Each gate lock has two key cylinders, one on each side. Design the body that holds the plug and its pins. Datum: centre of the rear face, z toward the key.
- Plug: 12.94 mm, with a head of 14 mm, 1.5 mm thick, at the front; its axis at (0, -6.5).
- Five pin stacks rise toward +y, at z = 2.2 and every 3.4 mm. Pins are 2.45 mm across. Above the plug each needs a 5 mm driver, about 8 mm for its spring and a pressed-in cap, 2.7 mm across and 2.5 mm long.
- Two M4 screws at (±8, 8) enter 6.5 mm from the rear.
- The narrower of the two surrounds is 33.6 mm inside and ends at z = 19.2; the other ends at z = 20. The face should end within 1 mm of both.
- Outdoors, with little grease.
- 120,000 a year.

The pin stacks set the diameter. From the plug's axis they need 6.5 mm to the bore's edge, 5 for the driver, 8 for the spring and 2.5 for the cap: 22 mm. A 31.5 mm round with its bore 6.5 mm off centre gives 22.25 mm on that side, so the caps end just below the surface. It also clears the surround by about 1 mm. The wall outside the plug's head is still 2.05 mm, or 1.55 mm at the chamfered front edge.

Free-cutting brass C360 turns and drills quickly and does not rust. The body is turned from bar, bored off centre on a mill and drilled in a jig.

The bore is 13 mm, 0.06 mm over the plug, with a 14.4 mm recess for the head. The chambers are 2.6 mm, which leaves 0.8 mm of brass between them and makes the caps a press fit. The M4 threads are 9 mm deep.

The part in FreeCAD (millimetres):

```python
"""Cylinder body."""

import FreeCAD as App
import Part
from FreeCAD import Vector
from math import radians, tan

TAP_DRILL = {2.5: 2.05, 4: 3.3}
DRILL_POINT = 118
CYL_D, CYL_L, CYL_EDGE, PLUG_Y, PLUG_BORE, RECESS_D = 31.5, 20, 0.5, -6.5, 13, 14.4
PLUG_HEAD_H = 1.5
CYL_SCREWS, CYL_TAP = [(8, 8), (-8, 8)], 9  # M4
CHAMBER_D, FIRST_PIN, PIN_PITCH = 2.6, 2.2, 3.4
CODE = "CEBAD"  # this lock's, from the key's tip; each lock is pinned and its key cut to the next code of a shuffled list
PIN_Z = [FIRST_PIN + i * PIN_PITCH for i in range(len(CODE))]


def drilled(d, depth):
    """The room that a twist drill leaves above z = 0."""
    point = Part.makeCone(d / 2, 0, d / 2 / tan(radians(DRILL_POINT / 2)), Vector(0, 0, depth))
    return Part.makeCylinder(d / 2, depth).fuse(point)


def tap_drill_depth(thread, depth):
    return depth + 0.6 * thread


def tapped(thread, depth):
    return drilled(thread, depth).fuse(drilled(TAP_DRILL[thread], tap_drill_depth(thread, depth)))


body = Part.makeCylinder(CYL_D / 2, CYL_L)
body = body.makeChamfer(CYL_EDGE, [e for e in body.Edges if isinstance(e.Curve, Part.Circle)])
body = body.cut(Part.makeCylinder(PLUG_BORE / 2, CYL_L + 2, Vector(0, PLUG_Y, -1)))
body = body.cut(Part.makeCylinder(RECESS_D / 2, PLUG_HEAD_H + 1, Vector(0, PLUG_Y, CYL_L - PLUG_HEAD_H)))

chambers = [Part.makeCylinder(CHAMBER_D / 2, CYL_D, Vector(0, PLUG_Y, z), Vector(0, 1, 0)) for z in PIN_Z]
for chamber in chambers:
    body = body.cut(chamber)

for x, y in CYL_SCREWS:
    body = body.cut(tapped(4, CYL_TAP).translated(Vector(x, y, 0)))

result = body.removeSplitter()
Part.show(result)
```
